A crank wheel in a robot thumb turns freely on a hardened 4 mm axle. Please design the bearing between them.

Take the middle of the thumb as x = 0, along the axle. The walls on either side stand at x = -4.5 and +4.5. The wheel fills x = 1.1 to 4.4 and has a 5 mm H7 bore. Its crank pin pulls a link that lies at x = 0, beside the wheel and not in its plane.

At the motor's peak the link pulls with 311 N and the gear teeth push with 131 N. The wheel swings through 110° against the axle, at about 60°/s. With the thumb folded, the link's edge passes 2.8 mm from the axle's centre.

Grease is applied at assembly only. The yearly need is 200.

The link pulls 2.75 mm beside the wheel's middle, so a bearing only as wide as the wheel would be loaded outside its own length and would tip. I let the bush run on past the wheel, from x = -4.4 to 4.4. The link's pull then falls on its middle, and each wall keeps 0.1 mm of play.

With both forces in line, the mean pressure is (311 + 131) / (4 x 8.8) = 13 MPa. The teeth push 2.75 mm off the middle, which adds 6 x 131 x 2.75 / (4 x 8.8²) = 7 MPa at one end. Greased phosphor bronze on a hardened axle can take that.

The outside is 5.02 mm, pressed into the wheel, and stays that size over the free length. Its radius of 2.51 mm leaves 0.3 mm to the passing link, so there is no room for a flange or a thicker wall. The bore is 4.03 mm. The bush is turned and reamed in one chucking, and one end is 0.2 mm smaller to start the press fit.

CAD program (FreeCAD, mm):

```python
"""Crank bush. Its z axis runs along the brief's x, from z = 0 at x = -4.4 to its top in the wheel at x = 4.4."""

import FreeCAD as App
import Part
from FreeCAD import Vector

CHANNEL_W = 9
RUNNING = 0.03
PRESS = 0.02
THUMB_OFFSET = 10
GEAR_X = 11.1
GEAR_W = 3.3
CRANK_HUB = 5
AXLE_BEARING = (4, 8, 3)


def bush(bore, d, length):
    """A plain sleeve with a lead-in at its top."""
    body = Part.makeCylinder(d / 2, length - 0.2)
    lead_in = Part.makeCone(d / 2, (d - 0.2) / 2, 0.2, Vector(0, 0, length - 0.2))
    hole = Part.makeCylinder(bore / 2, length + 2, Vector(0, 0, -1))
    return body.fuse(lead_in).cut(hole).removeSplitter()


CRANK_HUB_L = GEAR_X - THUMB_OFFSET + CHANNEL_W / 2 - 0.1


def make_crank_bush():
    return bush(AXLE_BEARING[0] + RUNNING, CRANK_HUB + PRESS, CRANK_HUB_L + GEAR_W)


result = make_crank_bush()
Part.show(result)
```
